One upright, 20 a year, stands at the rear left corner of a 500 kg indoor cabinet and takes up to 2.5 kN when the floor is uneven. It rests on a 90 x 70 mm plate whose top is 116 mm above the floor; from that plate's left and rear edges, frame rails end 90 mm to the right and 70 mm to the front, and a roof trim with a 1.5 mm inside bend lies at 1,878.5 mm. Each of two walls brings five M5 screws at heights 220, 600, 954, 1,308 and 1,688, the left wall's on the front side 14.5 mm from the left, the rear wall's on the right side 14.5 mm from the rear, while an outer cover has three M5 studs entering the left side 43 mm from the rear at 310, 838 and 1,680, their nuts reachable only from the right.

The rails' ends leave exactly 90 x 70 mm, a section sold as tube. With a 3 mm wall it keeps about 820 mm² beside its largest holes, so 2.5 kN gives about 3 MPa; the wall is there for welding and stiffness. S235 is sawn to 1,761 mm, drilled in a jig, welded to its neighbours and powder coated with them.

Its top ends at 1,877 mm, 1.5 mm under the trim, so the sawn edge clears the inside of the trim's bend.

Three millimetres hold fewer than four turns of M5. The ten wall screws therefore get 7 mm holes for rivet nuts, set after coating. The cover's studs pass three 7 mm holes in the left side, which leave 1 mm of play all round. Opposite each is an 18 mm hole in the right side, through which a socket brings the nut.

The model, in CadQuery:

```python
"""Rear left post."""

import cadquery as cq

STUD_HOLE = 7
NUT_ACCESS = 18
RIVET_HOLE = {4: 6, 5: 7, 6: 9}
HEIGHT, FLOOR_GAP = 1880, 100
SKIN, BEND_R = 1.5, 1.5
FRAME_TOP = HEIGHT - SKIN
POST_W, POST_D, POST_WALL = 90, 70, 3  # the tube's width, depth and wall
FOOT_PLATE_T = 16
WALL_SCREW_IN = 16
WALL_SCREW_Z = (220, 600, 954, 1308, 1688)
COVER_STUD_Z, COVER_STUD_IN = (310, 838, 1680), 8


def tube(foot, size, wall, length):
    """EN 10219 hollow section."""
    plane = cq.Workplane("XY", origin=(0, 0, foot))
    outside = plane.rect(*size).extrude(length).edges("|Z").fillet(2 * wall)
    inside = plane.rect(size[0] - 2 * wall, size[1] - 2 * wall).extrude(length).edges("|Z").fillet(wall)
    return outside.cut(inside)


def corner_post():
    """The origin is on the floor under the post's axis."""
    foot, x, y = FLOOR_GAP + FOOT_PLATE_T, POST_W / 2, POST_D / 2
    screw_in = WALL_SCREW_IN - SKIN
    front = cq.Workplane("XZ", origin=(0, -y, 0))
    left = cq.Workplane("YZ", origin=(-x, 0, 0))
    right = cq.Workplane("YZ", origin=(x, 0, 0))
    studs = [(-COVER_STUD_IN, z) for z in COVER_STUD_Z]

    return (
        tube(foot, (POST_W, POST_D), POST_WALL, FRAME_TOP - BEND_R - foot)
        .cut(front.pushPoints([(screw_in - x, z) for z in WALL_SCREW_Z]).circle(RIVET_HOLE[5] / 2).extrude(-POST_WALL))
        .cut(left.pushPoints(studs).circle(STUD_HOLE / 2).extrude(POST_WALL))
        .cut(right.pushPoints(studs).circle(NUT_ACCESS / 2).extrude(-POST_WALL))
        .cut(right.pushPoints([(y - screw_in, z) for z in WALL_SCREW_Z]).circle(RIVET_HOLE[5] / 2).extrude(-POST_WALL))
    )


result = corner_post()
```
